- Front half of the skirt round a robot's base. It hides the chassis and leaves the laser scanner its view.
- Datum: floor and base centre. Below it is a bumper band, top at 88 and radius 312, which can be pushed in by 4.7.
- Above it is a fixed deck, underside at 210. Screw heads hang up to 5 below it, from 85 ahead of the centre backward.
- The rear half meets it on the cross plane through the centre.
- Scanner on the centre line, 258 ahead: collar 62 across up to 181 high, then a head up to 208 that must see forward and sideways.
- A fixed plate, top at 171.8, supports the front near the scanner. Behind the scanner its tongue, 65 wide on the centre line, climbs from 142 ahead almost to the deck at 85 ahead. A 16 mm pillar stands on the centre line 158 ahead, up to the deck.
- Brackets at both side seams have M4 nuts 106 high, 9 ahead of the seam.
- Two 18 mm distance sensors, 107 high, 3.5 degrees either side of straight ahead.
- It must come off with deck and scanner in place. Suitcases and shoes hit it.
- 200 a year.

A half ring 610 across at 200 a year suits vacuum forming: ABS, drawn from 5 mm sheet because it stretches to some 1.6 times its area and thins to about 3, opened on a router, drilled in a jig and painted. The flank draws in from radius 305 at the foot to 294 at the top, which frees it from the tool. At 305 it also stays 2.3 behind the bumper when that is fully pushed in.

The front is lowered to a floor at 175, under the scanner's head, and climbs to 209 over a ramp between 150 and 70 ahead of the centre. The ramp's bends are blended with large radii so that the sheet forms evenly.

Removal decides the opening. A hole round the scanner would trap the cover, so a 66 mm slot runs from the scanner back into the large opening under the deck. The collar passes with 2 mm each side and the plate's tongue with 0.5, and rounded corners lead them in. The cover then slides straight forward after two screws, one at each seam. Its top lies at 209, 1 mm below the deck: at 210 it would lie hard against it, with no gap for paint or the scatter of formed sheet, and could bind. The rear half's designer is asked to bring that top down by 1 mm to 209 too, so that the halves meet level.

The model, in CadQuery:

```python
"""Base cover."""

import math
import cadquery as cq

WALL = 3
SEAM = 1  # between fixed shells
BASE_R = 305
BAND_Z = (37, 88)
SLOT_Z = 175  # floor of the scanner slot
DECK_Z = 210  # its ceiling
COVER_TOP_Z = DECK_Z - 1  # room for paint and the sheet's scatter, so that the cover slides out under the deck
SLOT_RAMP = (-150, -70)  # the floor climbs to the cover's top between these
COVER_R = ((BASE_R, BAND_Z[1] + SEAM), (301, 155), (294, DECK_Z))  # three points of its flank
COVER_EDGE = 6
RAMP_BLEND = 60
COVER_OPEN = (240, -85, 20)  # under the deck: radius, front edge, which passes under the deck's screw heads, and corners
COVER_SLOT = 66  # from the scanner back to that opening, so that the cover slides off forward
LIDAR_Y = -258
SONAR_Z, SONAR_D = 107, 18
SONAR_ANGLES = (266.5, 273.5)  # round the base from +x
CLEAR = {4: 4.5}  # clearance holes
COVER_SCREW_Z, COVER_SCREW_ASIDE = 106, 9
DECK_R = 286
FAR = 400

FLANK = cq.Edge.makeThreePointArc(*[cq.Vector(r, 0, z) for r, z in COVER_R])
FLANK_CENTRE, FLANK_R = FLANK.arcCenter(), FLANK.radius()


def on_cover(angle, z):
    """A place on the base cover's flank, its z axis outward."""
    a = math.radians(angle)
    rise = math.asin((z - FLANK_CENTRE.z) / FLANK_R)
    r = FLANK_CENTRE.x + FLANK_R * math.cos(rise)
    return cq.Plane(
        origin=(r * math.cos(a), r * math.sin(a), z),
        xDir=(-math.sin(a), math.cos(a), 0),
        normal=(math.cos(rise) * math.cos(a), math.cos(rise) * math.sin(a), math.sin(rise)),
    )


def cover_profile(z, by):
    """Radius and height on the flank, or on a face so far outside it."""
    return FLANK_CENTRE.x + math.sqrt((FLANK_R + by) ** 2 - (z - FLANK_CENTRE.z) ** 2), z


# place, distance aside, diameter
COVER_HOLES = [
    *[(on_cover(a, SONAR_Z), 0, SONAR_D + 0.2) for a in SONAR_ANGLES],
    (on_cover(0, COVER_SCREW_Z), -COVER_SCREW_ASIDE, CLEAR[4]),
    (on_cover(180, COVER_SCREW_Z), COVER_SCREW_ASIDE, CLEAR[4]),
]


def cover_solid(by=0):
    flank = [cover_profile(z, by) for z in (COVER_R[0][1] - 10, SLOT_Z, DECK_Z + 10)]
    shift = -by * math.tan(math.atan2(COVER_TOP_Z - SLOT_Z, SLOT_RAMP[1] - SLOT_RAMP[0]) / 2)
    foot = (SLOT_RAMP[0] + shift, SLOT_Z + by)
    head = (SLOT_RAMP[1] + shift, COVER_TOP_Z + by)
    side = (  # the floor of the scanner slot, and its ramp
        cq.Workplane("YZ", origin=(-FAR, 0, 0))
        .polyline([(-FAR, 0), (FAR, 0), (FAR, head[1]), head, foot, (-FAR, foot[1])])
        .close()
        .extrude(2 * FAR)
        .edges("|X")
        .edges(cq.selectors.NearestToPointSelector((0, *foot)))
        .fillet(RAMP_BLEND - by)
        .edges("|X")
        .edges(cq.selectors.NearestToPointSelector((0, *head)))
        .fillet(RAMP_BLEND + by)
    )

    def on_rim(edge):
        p = edge.positionAt(0.5)
        return p.z > SLOT_Z - 5 and math.hypot(p.x, p.y) > DECK_R

    return (
        cq.Workplane("XZ")
        .moveTo(*flank[0])
        .threePointArc(flank[1], flank[2])
        .lineTo(0, flank[2][1])
        .lineTo(0, flank[0][1])
        .close()
        .revolve(360, (0, 0, 0), (0, 1, 0))
        .intersect(side)
        .edges()
        .filter(on_rim)
        .fillet(COVER_EDGE + by)
    )


def cover_openings():
    radius, front, corner = COVER_OPEN
    half = math.sqrt(radius**2 - front**2)
    slot = (
        cq.Workplane("XY")
        .center(0, LIDAR_Y / 2)
        .slot2D(-LIDAR_Y + COVER_SLOT, COVER_SLOT, 90)
        .extrude(FAR)
    )
    return (
        cq.Workplane("XY")
        .moveTo(half, front)
        .threePointArc((0, radius), (-half, front))
        .close()
        .extrude(FAR)
        .edges("|Z")
        .fillet(corner)
        .union(slot)
        .edges("|Z")
        .edges(cq.selectors.BoxSelector((-COVER_SLOT / 2 - 1, front - 1, 0), (COVER_SLOT / 2 + 1, front + 1, FAR)))
        .fillet(COVER_EDGE)  # lead-in
    )


front_half = cq.Workplane("XY", origin=(0, -(SEAM + FAR) / 2, COVER_R[0][1])).box(
    2 * FAR, FAR, FAR, centered=(True, True, False)
)

cover = front_half.intersect(cover_solid()).cut(cover_solid(-WALL)).cut(cover_openings())
for place, aside, d in COVER_HOLES:
    cover = cover.cut(
        cq.Workplane(place).workplane(offset=1).center(aside, 0).circle(d / 2).extrude(-2 * WALL)
    )

result = cover
```
